Behind each main bearing in a crusher's swing jaw, something has to carry a 320 x 360 x 20 mm shaft seal and close the barrel, so that grease pumped in by hand every shift can only leave outward and flush dust from the labyrinth. Distances are from the barrel's middle: the 460 mm bearing's inner face is at 204 mm and can drift to 199 mm, and inside it the barrel steps down to a 430 mm bore that ends on a 7 mm wide shoulder at 170 mm. A ground 320 mm shaft turns through it at 250 rpm, no crushing force passes here but the jaw shakes hard, and 80 will be made each year.

There is 29 mm between the shoulder and the bearing's innermost position. A plain ring 25 mm thick fits in with 4 mm to spare, so the floating bearing never touches it.

The rim is 0.09 mm larger than its 430 mm bore. That press fit holds the ring against shaking and seals the rim without screws, which could work loose into the bearing. The ring passes freely through the 460 mm bearing seat on its way in, and a 2 mm chamfer starts it in its own bore.

The seal sits flush in a 360 mm recess, 20 mm deep, that opens toward the bearing. The 5 mm floor left behind it backs the seal against the grease. The floor's 322 mm bore stays 1 mm off the shaft all round.

S355 is enough, as the ring carries only its fit and the seal. It is flame cut, then rim, bore and seal seat are turned in one chucking, which keeps the seal concentric with the barrel.

The model, in FreeCAD:

```python
"""Grease retainer. Pressed into a step of its own, clear of the bearing. It carries and backs the seal that shuts the barrel, so that all surplus grease flushes the labyrinth.
z = 0 lies on the shoulder, 170 from the barrel's middle, and z points toward the bearing."""

import FreeCAD as App
import Part
from FreeCAD import Vector

SHAFT_BODY_D = 320
SHRINK = 0.09
LEAD_IN = 2
RETAINER_D = 430
RETAINER_T = 25
RETAINER_GAP = 1
SEAL_D, SEAL_W = 360, 20                    # DIN 3760 A shaft seal in each retainer


def tube(bore, outside, length):
    return Part.makeCylinder(outside / 2, length).cut(Part.makeCylinder(bore / 2, length))


def rims(shape, d, z=None):
    """The circular edges of that diameter; with z, those that lie so far from z = 0."""
    return [e for e in shape.Edges if isinstance(e.Curve, Part.Circle) and abs(e.Curve.Radius - d / 2) < 0.001 and (z is None or abs(abs(e.Curve.Center.z) - z) < 0.001)]


RETAINER_R, RETAINER_BORE = (RETAINER_D + SHRINK) / 2, SHAFT_BODY_D / 2 + RETAINER_GAP

ring = tube(2 * RETAINER_BORE, 2 * RETAINER_R, RETAINER_T)
ring = ring.cut(Part.makeCylinder(SEAL_D / 2, SEAL_W, Vector(0, 0, RETAINER_T - SEAL_W)))      # H8
ring = ring.makeChamfer(LEAD_IN, [*rims(ring, 2 * RETAINER_R, 0), *rims(ring, SEAL_D, RETAINER_T)])

result = ring
Part.show(result)
```
